A cover is wanted for the screw pocket at the elbow end of a robot's arm, 400 a year. Behind it are sixteen screw heads that a fitter must reach when the joint is taken apart.

The casting has a round recess, Ø116 and 3.04 mm deep, measured from its outer face. Inside that is the pocket, Ø108, which leaves a ledge 4 mm wide all round. A post of Ø26 stands in the middle, level with the ledge, with an M4 thread on its axis. The cover should lie flush, with nothing standing out to catch on fixtures. It carries no load beyond knocks, and it sees weld spatter and grinding dust.

A flat disc does the job. I laser-cut it from 3.04 mm DC01 sheet, which fills the recess to the arm's face and shrugs off knocks and spatter that would mark a plastic cap.

The diameter is 115.4 mm. The 0.6 mm of play lets it drop in past paint on both parts, and the edge still rests on nearly the whole ledge.

One M4 countersunk screw in the middle pulls it onto ledge and post together, so a fitter has a single screw to undo. The flush edge leaves nothing to grip, so the steel disc is then pulled out with a magnet. The hole is 4.5 mm with a 9.2 mm countersink, which puts the head below the surface. The disc is tumbled to take off the laser's burr and then powder-coated.

CAD program (CadQuery, mm):

```python
"""Top cap."""

import cadquery as cq

CLEARANCE = {3: 3.4, 4: 4.5, 5: 5.5, 6: 6.6, 8: 9, 10: 11, 12: 13.5}

PLATE = 3.04
CAP_SEAT = 116
CAP_BOLT = 4
CAP_PLAY = 0.6

d = CAP_SEAT - CAP_PLAY

result = (
    cq.Workplane("XY")
    .circle(d / 2)
    .extrude(PLATE)
    .faces(">Z")
    .workplane()
    .cskHole(CLEARANCE[CAP_BOLT], 2.3 * CAP_BOLT, 90)
)
```
